A suction fan draws wet air and lint out of a cyclone. Its wheel is a hub, eight flat radial blades and this disc, which closes the blades' upper side and carries them.

- Speed: 2,940 rpm, continuous.
- Hub: an 88 mm spigot above a 98 mm shoulder. The part rests on the shoulder.
- Blades: eight, each 0.40 kg, from 49 to 360 mm radius, welded to the underside along their whole length and to the hub at their inner ends.
- Casing: the lid lies 10.8 mm above the hub's shoulder, and at least 5 mm of air must remain. The nearest side wall is 387 mm from the axis.
- Damp air, no abrasive.
- 20 a year.

At 2,940 rpm the rim of a 720 mm disc runs at 111 m/s, so spin stress comes first. For a flat ring it peaks at the bore: ρω²/4 × (3.3 × 0.36² + 0.7 × 0.044²) = 80 MPa. The blades weigh about a fifth of the disc and raise this to roughly 100 MPa, not counting the bending from their one-sided pull. S235 yields at 235 MPa and welds readily to hub and blades.

Thickness hardly changes the disc's own spin stress, so the lid sets it: 4.76 mm plate leaves 6 mm of air. The outside ends level with the blade tips, 27 mm from the nearest wall. The 88.4 mm bore drops over the spigot with 0.2 mm all round and sits on the shoulder. That play can leave the 15 kg disc 0.2 mm off centre, which at full speed swings a pull of 15 × 0.0002 × 308² = 280 N round the shaft. So the wheel, once welded and painted, is balanced to G6.3 before it goes on the motor, which brings its centre of mass within 6.3 / 308 = 0.02 mm of the axis. To make good the play alone, 15,000 × 0.2 / 360 = 8 g is ground off the rim on the heavy side, about 1 mm deep over 200 mm between the blades. The bared edge is touched up with paint against the damp.

A plain ring is cut from flat plate. It is painted after welding. The model shows only the bare ring, without the welds or what is ground off its rim in balancing.

The part in FreeCAD (millimetres):

```python
"""Impeller disc."""

import FreeCAD as App
import Part
from FreeCAD import Vector

FLOOR = 4.76
IMPELLER_D = 720


def ring(inner, outer, z0, z1):
    base = Vector(0, 0, z0)
    disc = Part.makeCylinder(outer / 2, z1 - z0, base)
    return disc.cut(Part.makeCylinder(inner / 2, z1 - z0, base))


def make_impeller_disc():  # its rim is ground to balance the finished wheel to G6.3
    return ring(88.4, IMPELLER_D, 0, FLOOR)


result = make_impeller_disc()
Part.show(result)
```
